- A 2,000 kg transformer is lifted by crane from points on top of its frame. This is the point on the front beam, one on each side of its middle.
- It stands on the flat top of a steel tube, 50 mm wide with a 5 mm wall, along the tube's middle line.
- It takes a shackle made for a 30 mm hole; the pin runs across the tube.
- Load: 9.8 kN straight up, as two lugs may carry the whole weight.
- The shackle must swing freely above the tube.
- Dry indoor room, painted frame.
- 1,000 a year.

A flat plate standing along the tube takes the pull in its own plane. I cut it by laser from 9.53 mm S235, which welds straight to the tube.

The eye is 30 mm, centred 52 mm above the tube, so 37 mm stays free below it for the shackle. Beside the eye the plate is about 74 mm wide, and 9,800 / (44 × 9.53) gives 23 MPa. Over the eye 14 mm of steel remains; sheared on two planes, it sees 37 MPa.

The base is wider than the top, 93 mm against 63 mm. The tube's wall is the thin member here, and the long foot spreads the pull to about 105 N per mm of its length. The upper corners are rounded to 6 mm for hands and slings.

The part in CadQuery (millimetres):

```python
"""Lifting lug, drawn lying flat: y = 0 is the tube's top, and +y leads up from it.

z runs across the tube, whose middle line lies at half the plate's thickness.
"""

import cadquery as cq

GAUGE = {0.5: 0.46, 1.5: 1.52, 3: 3.04, 5: 4.76, 8: 7.94, 10: 9.53, 12: 12.7}  # the stock thickness for each metric one
LUG_BASE, LUG_TOP, LUG_T, LUG_R, LUG_EYE, LUG_EYE_DROP = 93, 63, GAUGE[10], 6, 30, 29
FRONT_LUG_H = 81
height = FRONT_LUG_H

lug = (
    cq.Workplane("XY")
    .polyline([(-LUG_BASE / 2, 0), (LUG_BASE / 2, 0), (LUG_TOP / 2, height), (-LUG_TOP / 2, height)])
    .close()
    .extrude(LUG_T)
    .edges("|Z")
    .edges(">Y")
    .fillet(LUG_R)
    .faces(">Z")
    .workplane(origin=(0, height - LUG_EYE_DROP, 0))
    .hole(LUG_EYE)
)

result = lug
```
